An electronics box has to stand upright behind the turning column of a robot arm.
- Datum: the column's level pad, and the upright plane of the box's back, which faces the column.
- Pad: two M10 threads, 56 mm apart, 30 mm from that plane on the column's side.
- Box: four M6 threads in its back, 56 mm apart across, at 83 and 113 mm above the pad, centred on the pad's threads. The box's centre is 141 mm up.
- Cable glands leave the back of the box from 165 mm upward; keep that area free.
- Box and cables weigh 3 kg. Allow for shocks of 5 g in any direction.
- Splash and spatter; 800 a year. The shop stocks flat material 3.04 and 6.35 mm thick.

Two faces at a right angle, each with a few holes: a laser-cut sheet with one bend does it, with no weld. It is powder-coated mild steel.

A 5 g shock on 3 kg is 147 N. At 141 mm up it bends the foot of the upright by 21 N m. Across the full 90 mm width, 6.35 mm sheet sees 21,000 / 605 = 35 MPa. The 3.04 mm sheet would see about 150 MPa and be nine times softer, so the box would shake.

The inside bend radius is 8 mm. The M10 holes' edges lie about 10 mm clear of the bend, so they stay round and the screw heads sit flat. The upright ends at 128 mm, 15 mm above the upper screws and well below the glands. Holes are 11 and 6.6 mm, which lets the box be squared up before tightening.

CAD program (OpenSCAD, mm):

```openscad
// Box bracket.

$fn = 96;

CLEAR_6 = 6.6;
CLEAR_10 = 11;
BRACKET_T = 6.35;
BEND_R = 8;

BOX_FOOT_SPOTS = [[-28, -30], [28, -30]];
BOX_RISE = 486 - 345;
BOX_SPOTS = [for (x = [-58, -28], side = [1, -1]) [x, side * 28]];  // its x points up

// A sheet bracket: its foot lies on z = 0 below y = 0, and its shelf stands up behind y = 0.
x0 = -45;
x1 = 45;
foot_y = -44;
shelf_z = 128;
corner_r = 4;
bend = BEND_R + BRACKET_T;
eps = 0.01;

function bend_arc(r, from, to, steps = 24) = [
    for (i = [0 : steps])
        let (a = from + (to - from) * i / steps)
        [-bend + r * cos(a), bend + r * sin(a)]
];

// Side view of the bent sheet, as (y, z)
module section() {
    polygon(concat(
        [[foot_y, 0]],
        bend_arc(bend, -90, 0),
        [[0, shelf_z], [-BRACKET_T, shelf_z]],
        bend_arc(BEND_R, 0, -90),
        [[foot_y, BRACKET_T]]
    ));
}

// Waste outside a rounded corner that points to +x, +y
module corner_waste() {
    difference() {
        square(corner_r + 1);
        circle(corner_r);
    }
}

module foot_cuts() {
    for (side = [0, 1])
        mirror([side, 0])
            translate([x1 - corner_r, foot_y + corner_r])
                mirror([0, 1])
                    corner_waste();
    for (p = BOX_FOOT_SPOTS)
        translate(p)
            circle(d = CLEAR_10);
}

module shelf_cuts() {
    for (side = [0, 1])
        mirror([side, 0])
            translate([x1 - corner_r, shelf_z - corner_r])
                corner_waste();
    for (p = BOX_SPOTS)
        translate([p[1], BOX_RISE + p[0]])
            circle(d = CLEAR_6);
}

difference() {
    translate([x0, 0, 0])
        rotate([90, 0, 90])
            linear_extrude(x1 - x0)
                section();
    translate([0, 0, -eps])
        linear_extrude(BRACKET_T + 2 * eps)
            foot_cuts();
    translate([0, eps, 0])
        rotate([90, 0, 0])
            linear_extrude(BRACKET_T + 2 * eps)
                shelf_cuts();
}
```
